- Covers a 30 W mains gearmotor with its own fan, on the back of a steel plate.
- Datum: the output shaft's axis on the plate's back; x sideways, y up, z away from the plate.
- Plate: 120 mm wide, from y = −50.8 to 82.2, with #8-32 threads at x = ±53, y = −23 and 61.
- Motor: 64 mm wide, plus an earth screw that stands 4 mm out of one side; y = −26 to 63, reaching z = 86. The fan is 66 mm across, centred at y = 30, and draws air from behind.
- Cord: leaves at the back at y = −26, through a snap-in bushing for a 14 mm hole with flats 12.6 mm apart. The bushing reaches 11 mm in from the cover's outer face.
- No opening wider than 5 mm; flame-resistant; opens only with a tool.
- Runs day and night in oily air; a hand may lean on it with 100 N.
- 1,500 a year; one dedicated tool can be paid for.

Live parts, many air openings and money for one tool point to a moulded cover, which insulates as well. I choose flame-rated PA6 with 2.5 mm walls and 1° of draft, shaped so that a plain two-part tool forms it with no slides.

The rim is 94 × 121 mm and the depth 112 mm. That leaves about 23 mm behind the fan for the bushing and the cord's cores. Four screws go through ears 3 mm thick.

Air enters through seven slots in the back, 3.2 mm wide and set at 45° over the fan, about 600 mm² in all. It has to pass the motor before it leaves, so the outlets are at the plate end: seven notches in each side, 14 mm long and at most 3.7 mm wide, together about 670 mm². They run out to the rim and so open along the pull. The cord's hole, in the back wall, opens along the pull too.

The part in CadQuery (millimetres):

```python
"""Motor box. The fan draws air in at the back and drives it over the motor and out at the sides, just behind the steel plate."""

import cadquery as cq

NO8_CLEAR = 4.5
PLATE_W = 120
PLATE_R = 6
ROTOR_UP = 30
BOX_W, BOX_R = 94, 6
BOX_H, BOX_L, BOX_UP = 121, 112, 19
WALL, DRAFT, BACK_R = 2.5, 1, 3
EAR_W, EAR_T, EAR_X, EAR_PITCH = 16, 3, 53, 84  # ears for the box screws
VENTS, VENT_W, VENT_L, VENT_PITCH, VENT_STEP, VENT_TURN = 7, 3.2, 38, 6.2, 6, 45
OUTLETS, OUTLET_W, OUTLET_L, OUTLET_PITCH = 7, 3.7, 14, 9  # air outlets, notched into the rim of each side wall
CORD_UP = -26
CORD_HOLE = 14
CORD_FLATS = 12.6
BOX_HOLES = [(i * EAR_X, BOX_UP + j * EAR_PITCH / 2) for i in (-1, 1) for j in (-1, 1)]


def box_body(inset=0):
    """A drafted block from the rim to the rounded back."""
    rim = cq.Sketch().rect(BOX_W - 2 * inset, BOX_H - 2 * inset).vertices().fillet(BOX_R - inset)
    return (
        cq.Workplane("XY", origin=(0, BOX_UP, 0))
        .placeSketch(rim)
        .extrude(BOX_L - inset, taper=DRAFT)
        .faces(">Z")
        .edges()
        .fillet(max(BACK_R - inset, WALL / 2))
    )


def box_outside():
    ear = cq.Sketch().rect(PLATE_W, EAR_W).vertices().fillet(PLATE_R)
    ears = (
        cq.Workplane("XY")
        .pushPoints([(0, BOX_UP - EAR_PITCH / 2), (0, BOX_UP + EAR_PITCH / 2)])
        .placeSketch(ear)
        .extrude(EAR_T)
    )
    ear_roots = cq.selectors.BoxSelector(
        (-BOX_W / 2, -BOX_H, EAR_T - 0.1), (BOX_W / 2, BOX_H, EAR_T + 0.1)
    )
    return box_body().union(ears).edges("|Y").edges(ear_roots).fillet(WALL / 2)


box = box_outside().cut(box_body(WALL))
box = box.cut(cq.Workplane("XY").pushPoints(BOX_HOLES).circle(NO8_CLEAR / 2).extrude(EAR_T))

# double-D hole of the strain relief bushing
cord_hole = cq.Sketch().circle(CORD_HOLE / 2).rect(CORD_HOLE, CORD_FLATS, mode="i")
box = box.cut(cq.Workplane("XY", origin=(0, CORD_UP, BOX_L)).placeSketch(cord_hole).extrude(-WALL))

back = cq.Workplane("XY", origin=(0, ROTOR_UP, BOX_L)).transformed(rotate=(0, 0, VENT_TURN))
for k in range(-(VENTS // 2), VENTS // 2 + 1):
    vent = back.center(0, k * VENT_PITCH).slot2D(VENT_L - abs(k) * VENT_STEP, VENT_W).extrude(-WALL)
    box = box.cut(vent)

outlet = cq.Sketch().trapezoid(OUTLET_W, OUTLET_L, 90 - DRAFT).vertices(">Y").fillet(WALL / 2)
outlets = (
    cq.Workplane("YZ", origin=(0, BOX_UP, OUTLET_L / 2))
    .rarray(OUTLET_PITCH, 1, OUTLETS, 1)
    .placeSketch(outlet)
    .extrude(BOX_W, both=True)
)
box = box.cut(outlets)

result = box
```
